Inside an oil-filled 1600 kVA transformer, this conductor takes 2309 A from the middle low-voltage coil to its bushing stem. Measure x and y from the coil's axis and z from its top. The coil's foil ends in a pocket 55 mm wide, 10 mm thick and 60 mm deep, centred at x -153, y -32.5. The foil is 1.25 mm thick and 620 mm high, the coil's whole height. The stem has a flat head 70 mm across, facing down at z 400, centred at x -120, y -90. Between them a steel clamp fills x -121 to -181 from z 40 to 180, and another conductor's face stands at x -243. The 10 kV coil ends at z 0, between radii of 186 and 224 mm, and is tested at 28 kV and with an impulse of 75 kV. The conductor is joined to foil and stem before the tank is closed; 80 a year.

The clamp blocks the straight way up, so the lead leaves the coil, turns outward under the clamp, rises beside it and folds in under the stem. It rises at x -220, which leaves 34 mm to the clamp and 18 mm to the next conductor.

The bar is 55 x 10 mm copper: 2309 / 550 = 4.2 A/mm². That is high for air, but the lead lies in oil and carries the full current only above the coil, where about 0.6 m of it loses some 125 W. Beside the foil the current builds up from nothing over 620 mm, which costs a third of the full rate, some 40 W: 165 W in all.

The lead's foot and the stem are 57.5 mm apart along y. I cut that sidestep into the flat blank as a 55 mm high bridge, so the section never shrinks and no joint is needed. Three bends with a 15 mm inside radius do the rest. The end reaches 30 mm past the stem's axis for brazing; the other is welded to the foil down its whole 620 mm, where 620 x 1.25 = 775 mm² carry 3 A/mm². In the 60 mm deep pocket the foil would meet the lead only along 60 mm of height and 55 mm of width, so the 2309 A would cross 115 x 1.25 = 144 mm² at 16 A/mm². A pocket 620 mm deep would cut the turns: it leaves 15 of the coil's 25 mm, and 13 turns of foil need 16. So this end stands at x -128, inside the first turn, where at least 12 mm are free between the foil and the core's flat face. The bar takes 10 of them. The 2 mm left to the core hold 1.5 mm of pressboard, which sees 2 kV/mm at the usual 3 kV test of a low-voltage coil.

The bar's edge at y -60 touches the first turn, and the foil's end is welded along it before the coil is wound. The bends lie above the foil's top edge, so the lead is bent first and the turns are wound under it. The coil's designer is asked to leave out the pocket, to start the foil on this edge, and to pack the wedge between bar and turns, up to 13 mm thick, with pressboard.

The weak spot is the run under the clamp, 15 mm above the 10 kV coil. At 28 kV that is 1.9 kV/mm of oil, and at the 75 kV impulse 5.0 kV/mm, both to be proved by test.

The model, in CadQuery:

```python
"""Second LV lead. x and y count from the coil's axis, but z from the ground under the tank: the coil's top lies at z 1190."""

import math
import cadquery as cq

TANK_Z = 240
TANK_H = 1390
RIM_T = 8
COVER_T = 10
RIM_Z = TANK_Z + TANK_H
COVER_Z = RIM_Z + RIM_T + COVER_T
LIMB_PITCH, WINDOW_Z = 460, (530, 1230)
END_BOARD_T = 40
LEAD_W, LEAD_T, LEAD_R, LEAD_X, FOIL_H, LEAD_LANES, LEAD_Z = 55, 10, 15, -128, 620, (-220, -248), 1400  # from the foils to the LV stems
LV_BUSHING_X = -120
LV_BUSHING_PITCH = 180
LV_PORCELAIN = (-40, 85)
LV_HEAD = (70, 18)


def about(size, middle=0):
    return middle - size / 2, middle + size / 2


def row(count, pitch, middle=0):
    return [middle + (k - (count - 1) / 2) * pitch for k in range(count)]


def folded(points, t, r, ys):
    """A strip of thickness t whose middle runs through points (x, z), bent to an inside radius r, over a span of y."""
    path, middle = [cq.Vector(*p) for p in points], r + t / 2
    outline = []
    for run in (path, path[::-1]):
        ways = [(b - a).normalized() for a, b in zip(run, run[1:])]
        lefts = [cq.Vector(-w.y, w.x) for w in ways]
        outline.append([run[0] + lefts[0] * (t / 2)])
        for k, corner in enumerate(run[1:-1]):
            turn = math.atan2(ways[k].cross(ways[k + 1]).z, ways[k].dot(ways[k + 1]))
            radius = math.copysign(middle, turn)
            centre = corner - ways[k] * (radius * math.tan(turn / 2)) + lefts[k] * radius
            normals = (lefts[k], (lefts[k] + lefts[k + 1]).normalized(), lefts[k + 1])
            outline.append([centre + n * (t / 2 - radius) for n in normals])
        outline.append([run[-1] + lefts[-1] * (t / 2)])

    start = outline[0][0]
    section = cq.Workplane("XZ", origin=(0, min(ys), 0)).moveTo(start.x, start.y)
    for piece in outline[1:]:
        section = section.lineTo(piece[0].x, piece[0].y)
        if len(piece) == 3:
            section = section.threePointArc((piece[1].x, piece[1].y), (piece[2].x, piece[2].y))
    return section.close().extrude(-abs(ys[1] - ys[0]))


LIMBS = row(3, LIMB_PITCH)
COIL_TOP = WINDOW_Z[1] - END_BOARD_T
LEAD_YS = about(LEAD_W + 10)

k = 1
leg, lane = LIMBS[k] + LEAD_YS[0], LEAD_LANES[0]

# Runs up the foil's whole height inside the first turn, leaves the coil under the yoke clamp, rises beside it, and is folded under the head of its stem.
jog, top, y = COIL_TOP + END_BOARD_T / 2, COVER_Z + LV_PORCELAIN[0] - LV_HEAD[1] - LEAD_T / 2, row(4, LV_BUSHING_PITCH)[k]

riser = folded([(LEAD_X, COIL_TOP - FOIL_H), (LEAD_X, jog), (lane, jog), (lane, LEAD_Z)], LEAD_T, LEAD_R, about(LEAD_W, leg))
bar = cq.Workplane("XY", origin=(lane, (y + leg) / 2, LEAD_Z)).box(LEAD_T, abs(y - leg) + LEAD_W, LEAD_W)
head = folded([(lane, LEAD_Z), (lane, top), (LV_BUSHING_X + 30, top)], LEAD_T, LEAD_R, about(LEAD_W, y))

result = riser.union(bar).union(head)
```
